Design the upper half of the cover round the root of a drone's folding arm; it also helps to stop the arm when open. Use the hinge axis and the cover's underside as datum. The arm's beam is 12.1 mm wide, its top lies at 7.0 mm, and it has 3.8 mm holes 12 and 23 mm out. The lower half meets this one at 4.0 mm and offers seats at 2.5 mm height under those holes, each with a 1.9 mm hole. The hinge journal is 6.8 mm thick here, and the shell above it lies at 8.7 mm. Behind the hinge the beam carries a half-round cam of 9.5 mm radius, between heights of 5.8 and 7.0 mm. Round it a fixed spring tongue, 5 mm wide, sweeps 53 degrees to each side of straight back, no nearer than 8.6 mm to the axis. The open stop touches the side 5 to 9.6 mm out, 10.8 to 10.4 mm from the centre line, with up to 52 N shared by both halves; struts of the beam stand just inside. One cover serves all four arms, so this stop may lie on either side; a rear arm, when folded, also rests with its opposite side on a second stop, 17 to 25 mm out. Yearly need: 400,000.

What shapes this cover is the stop on its side and the tongue behind it. The side wall runs straight past the stop, 11.35 mm from the centre line at the hinge and 8.9 mm at 25 mm out, and passes the force to the struts behind it. Both sides are alike, so the cover suits every arm and is straight at the folded stop too. At the back the plan is cut off obliquely, about 7.8 mm from the axis, so the tongue can sweep past, and the wall is left open for the beam's cam, which reaches out to the tongue.

It is an ABS injection moulding with 1 mm walls and 2 degrees of draft. Two 3.7 mm bosses reach down through the beam's holes to the lower half's seats, which locates the cover and ties both halves through the beam. They take 1.7 mm tapping screws from below.

A raised panel adds 0.6 mm over the bosses, so 1.2 mm of plastic remains above the pilot holes. The panel tops out at 8.6 mm, just under the shell. The journal's bore is 7.0 mm.

CAD program (CadQuery, mm):

```python
"""Upper sleeve."""

import math
import cadquery as cq

WALL, DRAFT, RIB_DRAFT = 1.0, 2.0, 0.6
PILOT = 1.35
BOSS = 4.0
HINGE_BORE = 7.15
SLEEVE = [(-7.5, 3.2, 3), (-0.5, 11.35, 1), (25, 8.9, 1.5), (30.5, 4.8, 1.2)]
PANEL = [(-6.4, 7.3, 6.3), (27.8, 3.2, 3)]
SLEEVE_H, PANEL_H, SLEEVE_SCREWS = 8.0, 0.6, [(12.0, 0), (23.0, 0)]
BEAM_W = 12.1


def across_y(half):
    """A whole plan from the half on the +y side."""
    return [*[(x, -y, radius) for x, y, radius in half], *half[::-1]]


def outline(z, corners, inset=0.0):
    """A closed profile at z through convex corners (x, y, radius), drawn in by inset."""
    points = [cq.Vector(x, y) for x, y, _ in corners]
    bends = []
    for k, (_, _, radius) in enumerate(corners):
        back = (points[k - 1] - points[k]).normalized()
        on = (points[(k + 1) % len(points)] - points[k]).normalized()
        inward = (back + on).normalized()
        half = back.getAngle(on) / 2
        corner = points[k] + inward * (inset / math.sin(half))
        radius -= inset
        if radius > 0.15:
            reach = radius / math.tan(half)
            middle = corner + inward * (radius * (1 / math.sin(half) - 1))
            bend = [corner + back * reach, middle, corner + on * reach]
        else:
            bend = [corner]
        bends.append([(p.x, p.y) for p in bend])

    profile = cq.Workplane("XY", origin=(0, 0, z)).moveTo(*bends[-1][-1])
    for bend in bends:
        profile = profile.lineTo(*bend[0])
        if len(bend) == 3:
            profile = profile.threePointArc(bend[1], bend[2])
    return profile.close()


def turned(profile):
    """A profile of (radius, z) revolved about z."""
    return cq.Workplane("XZ").polyline(profile).close().revolve(360, (0, 0, 0), (0, 1, 0))


BEAM_Z1 = SLEEVE_H - WALL
SLEEVE_SEAT = 1.5
SPLIT = SLEEVE_H / 2


def sleeve_openings():
    """The beam's way out and the open back."""
    grow = (BEAM_Z1 - SPLIT) * math.tan(math.radians(RIB_DRAFT))
    side = BEAM_W / 2 + 0.1
    beam = (
        cq.Workplane("YZ", origin=(20, 0, 0))
        .polyline([(-side - grow, SPLIT), (side + grow, SPLIT), (side, BEAM_Z1), (-side, BEAM_Z1)])
        .close()
        .extrude(25)
    )
    back = (
        cq.Workplane("XZ")
        .polyline([(-20, SPLIT), (0.6 + grow, SPLIT), (0.6, BEAM_Z1), (-20, BEAM_Z1)])
        .close()
        .extrude(20, both=True)
    )
    return beam, back


def sleeve_half():
    """The drafted shell with its outer edges rounded."""
    body = outline(SPLIT, across_y(SLEEVE)).extrude(SLEEVE_H - SPLIT, taper=DRAFT)
    body = body.faces(">Z").edges().fillet(0.6)
    body = body.cut(outline(SPLIT, across_y(SLEEVE), WALL).extrude(BEAM_Z1 - SPLIT, taper=DRAFT))
    for opening in sleeve_openings():
        body = body.cut(opening)
    return body


def screw_post():
    """A drafted post that hangs from the roof, chamfered round its end."""
    end = SLEEVE_SEAT + WALL
    root = (BOSS - 0.3) / 2
    slope = math.tan(math.radians(RIB_DRAFT))
    tip = root - (BEAM_Z1 - end) * slope
    flat = (BOSS - 0.4) / 2 - 0.3
    chamfer = (tip - flat) / (1 - slope)
    return turned([(0, end), (flat, end), (flat + chamfer, end + chamfer), (root, BEAM_Z1), (0, BEAM_Z1)])


def make_upper_sleeve():
    sleeve = sleeve_half()
    sleeve = sleeve.union(outline(SLEEVE_H, across_y(PANEL)).extrude(PANEL_H, taper=35))
    for x, y in SLEEVE_SCREWS:
        sleeve = sleeve.union(screw_post().translate((x, y, 0)))
    pilots = (
        cq.Workplane("XY", origin=(0, 0, SLEEVE_SEAT))
        .pushPoints(SLEEVE_SCREWS)
        .circle(PILOT / 2)
        .extrude(BEAM_Z1 + 0.4 - SLEEVE_SEAT)
    )
    sleeve = sleeve.cut(pilots)

    # hinge bore with a lead-in at its lower mouth
    bore, top = (HINGE_BORE - 0.15) / 2, SLEEVE_H + PANEL_H
    hinge = turned([(0, BEAM_Z1), (bore + 0.3, BEAM_Z1), (bore, BEAM_Z1 + 0.3), (bore, top), (0, top)])
    return sleeve.cut(hinge)


result = make_upper_sleeve()
```
